Wanted: a part that stops a toothed belt from running off its pulley and also keeps the pulley in the middle of its shaft. One sits on each side of every pulley, which makes 3,600 a year.

Measured along the shaft from the pulley's middle:
- the pulley is 17 wide and 21.1 across, so its side face is at 8.5;
- the belt is 16 wide, and its back runs at 24.1 across;
- the bearing starts at 26. Its inner ring is 13.8 outside, and its outer ring, which stands still, is 14.4 inside;
- the shaft is 11.97 across.

It turns with the shaft at up to 600 rpm and sees only the belt's light side drift. No lubricant is allowed. The housing leaves 38 mm across.

One moulded acetal piece does both jobs: a flange beside the pulley, and a sleeve that fills the space up to the bearing. Acetal lets the belt's edge rub without grease, and 3,600 a year carry a small mould parted at the flange's face.

The flange is 26 mm across, about 1 mm above the belt's back on each side, and 1.8 mm thick.

The sleeve makes the whole piece 17.3 mm long in a space of 17.5, so 0.2 mm of play remains and the bearings aren't squeezed. Its wall is about 1.6 mm. The end is tapered to a face 13.6 mm across, so it touches only the inner ring and stays off the fixed outer ring at 14.4.

The bore is 12.2 mm at the bearing end and opens toward the flange with 0.5° of draft. It slips over the 11.97 mm shaft by hand.

CAD program (CadQuery, mm):

```python
"""Belt guide. A flange beside the pulley, with a sleeve that reaches the bearing's inner ring.
z runs along the shaft toward the bearing, from the flange's face on the pulley's side, 8.5 from the pulley's middle."""

import math
import cadquery as cq

DRAFT = 0.5  # on moulded walls
BEARING_Y = 26
SHAFT_D = 12
PULLEY_W = 17
GUIDE_FLANGE, GUIDE_SLEEVE, GUIDE_T, FLOAT = 26, 15.4, 1.8, 0.2


def lean(length, angle=DRAFT):
    return length * math.tan(math.radians(angle))


long, hole, sleeve = BEARING_Y - PULLEY_W / 2 - FLOAT, (SHAFT_D + FLOAT) / 2, GUIDE_SLEEVE / 2
guide = (
    cq.Workplane("XZ")
    .polyline([(hole + lean(long), 0), (GUIDE_FLANGE / 2, 0), (GUIDE_FLANGE / 2 - 0.1, GUIDE_T), (sleeve + 0.8, GUIDE_T),
               (sleeve + lean(long), GUIDE_T + 0.7), (sleeve, long - 1.2), (hole + 0.7, long), (hole, long)])
    .close()
    .revolve(360, (0, 0, 0), (0, 1, 0))
)

result = guide
```
